A meat grinder's feed tray hangs on a round neck at one end. This bracket holds up its other end on the machine's lifting handle and keeps the tray from swinging round the neck.

Datum: the middle of the handle's top.
- The handle is a level bar across the machine, 20 mm wide and 13.5 mm deep, and 51 mm above the cover. Its top is slightly crowned: it falls 0.6 mm from the middle to each side.
- The tray's flat underside, 1 mm stainless steel, is 48.9 mm above, tilted by 3 degrees along the machine. The bracket is joined to it for good.
- A safety magnet, 18 mm high, 34 mm wide and 10 mm thick, is held by an M4 stud behind the bar, 12 mm below its top and 14 mm to one side.
- Load 50 N down. The tray lifts off by hand, straight up.
- Washed with the tray in hot alkaline detergent.
- 3,000 a year.

Three jobs, a stand, a fork and a magnet holder, come out of one cross-shaped blank of 1.5 mm 304, laser cut and folded. The same steel as the tray welds to it and stands the same washing.

Two arms of the cross fold up as legs, 52 mm over their outer faces, and end in 16 mm flanges, which are spot welded to the tray. The web between them rests on the handle. The other two arms fold down as tabs, 43 mm wide, one each side of the bar.

The tabs stand 24 mm apart on a 20 mm bar. The tilt of 3 degrees over their 22 mm takes about 1 mm, so the fork still drops on easily, yet the tray must rise 22 mm before it can swing. That length also backs the magnet's full height. Its stud goes in a 4 mm hole in the rear tab. An M4 clinch stud needs about 7.2 mm from the hole's centre to the tab's side edge, or the edge bulges and the stud holds less well. Tabs 40 mm wide would leave it only 6 mm; 43 mm gives it 7.5 mm. The tabs' lower corners are rounded to 4 mm for the hands that wash it.

The part in CadQuery (millimetres):

```python
"""Tray bracket.

The origin is on the tray's underside, with z square to the tray and x toward the neck.
The middle of the handle's top is at z = -BRACKET_H.
"""

from math import cos, radians, sin
import cadquery as cq

T, BEND_R = 1.5, 1.5  # sheet and its inside bend radius
HEIGHT = 300
HANDLE_X = -83
HANDLE_H = 51
SENSOR_AT = (-34, 14)
MAGNET_DROP = 12
NECK_X = 107
TRAY_Z = 390
TRAY_SLOPE = 3
BRACKET_W, BRACKET_L, BRACKET_TAB, BRACKET_TAB_W, BRACKET_GAP = 52, 18, 22, 43, 24
BRACKET_FLANGE = 16
SLOPE = radians(TRAY_SLOPE)
BRACKET_H = -((HANDLE_X - NECK_X) * sin(SLOPE) + (HEIGHT + HANDLE_H - TRAY_Z) * cos(SLOPE))  # the bracket rests on the handle


def both_sides(half):
    return half + [(-a, b) for a, b in reversed(half)]


def hat_bends(depth):
    """Picks the hat's bend edges that lie this deep inside its overall height."""
    def at_bend(edge):
        c = edge.Center()
        from_middle = abs(c.z + BRACKET_H / 2)
        return abs(c.y) < BRACKET_W / 2 + T and abs(from_middle - (BRACKET_H / 2 - depth)) < 0.01
    return at_bend


HAT_TOP = both_sides([(BRACKET_W / 2 + BRACKET_FLANGE, 0), (BRACKET_W / 2 - T, 0), (BRACKET_W / 2 - T, T - BRACKET_H)])
HAT_UNDERSIDE = both_sides([(BRACKET_W / 2 + BRACKET_FLANGE, -T), (BRACKET_W / 2, -T), (BRACKET_W / 2, -BRACKET_H)])

fork_base = cq.Workplane("XY", origin=(0, 0, -BRACKET_H - BRACKET_TAB))
fork_gap = (
    fork_base.box(BRACKET_GAP, BRACKET_TAB_W, BRACKET_TAB, centered=(True, True, False))
    .edges("|Y and >Z").fillet(BEND_R)
)
fork = (
    fork_base.box(BRACKET_GAP + 2 * T, BRACKET_TAB_W, BRACKET_TAB + T, centered=(True, True, False))
    .edges("|Y and >Z").fillet(BEND_R + T)
    .cut(fork_gap)
    .edges("|X and <Z").fillet(4)
)

hat = (
    cq.Workplane("YZ")
    .polyline(HAT_TOP + HAT_UNDERSIDE[::-1]).close()
    .extrude(BRACKET_L / 2, both=True)
    .edges("|X").filter(hat_bends(0)).fillet(BEND_R + T)
    .edges("|X").filter(hat_bends(T)).fillet(BEND_R)
)

# for the magnet's clinch stud
stud_hole = (
    cq.Workplane("YZ", origin=(-BRACKET_GAP / 2, SENSOR_AT[1], -BRACKET_H - MAGNET_DROP))
    .circle(4 / 2)
    .extrude(-T)
)

result = fork.union(hat).cut(stud_hole)
```
